- Radio aerial of a small hand-steered quadcopter, for the 2.4 GHz band.
- It is soldered into a plated hole of 0.8 mm in a board 0.8 mm thick. Datum: the board's top at that hole.
- Plugs and looped leads on the board reach up to 7.2 mm.
- The plastic dome above comes down to 9.5 mm at its lowest point.
- From the hole there is a free way of about 28 mm toward the nose, between those heights.
- The power button's barrel, 5.4 mm across, moves up and down beside that way. Seen from the hole toward the nose, its axis is 20.6 mm ahead and 4.4 mm to the right.
- It carries only its own weight, and must keep its shape through crashes and parcel drops.
- 200,000 a year.

A quarter wave at 2.44 GHz is 300 / 2.44 / 4 = 31 mm, and only 9.5 mm of height is free. So the wire goes up and then turns level: 8.5 mm of rise and 22.5 mm of run, which make 30.4 mm along the bend.

At 8.5 mm its middle lies between the leads and the dome, with 1.0 mm below the wire and 0.7 above. The run points to the nose, where the way is free, and passes the power button's barrel with 1.4 mm between them.

Hard-drawn copper wire of 0.6 mm solders directly, fits the 0.8 mm hole and stands by itself once it is soldered. Until then a jig must hold its height and direction, as the hole's play lets it turn, slide and lean by some 13 degrees, or 5 mm at the end of the run. A printed aerial would take up board area and lie right beside the leads.

The wire must be hard-drawn to keep its shape. If a crash stops the craft at 300 g, an assumed figure, the run's 0.057 g pulls with 0.17 N at a lever of 11 mm and bends the wire with 89 MPa. Soft copper yields at 70 MPa or less, hard-drawn copper at 250 or more.

The bend has an inside radius of 1.2 mm, two wire diameters, and is the only one, so a wire bender makes the part in one stroke. A tail of 1.3 mm passes through the board and stands 0.5 mm out below, for the solder. Its reach has to be tested in the finished craft.

CAD program (build123d, mm):

```python
"""Aerial."""

import functools
from build123d import *

AERIAL_D = 0.6
AERIAL_RISE = 8.5
AERIAL_RUN = 22.5
AERIAL_BEND = 1.5
AERIAL_TAIL = 1.3


@functools.cache
def make_aerial():
    """A quarter wave at 2.4 GHz. The board's top is z = 0."""
    with BuildPart() as aerial:
        with BuildLine(Plane.XZ):
            FilletPolyline((0, -AERIAL_TAIL), (0, AERIAL_RISE), (-AERIAL_RUN, AERIAL_RISE), radius=AERIAL_BEND)
        with BuildSketch(Plane.XY.offset(-AERIAL_TAIL)):
            Circle(AERIAL_D / 2)
        sweep()
    return aerial.part


result = make_aerial()
```
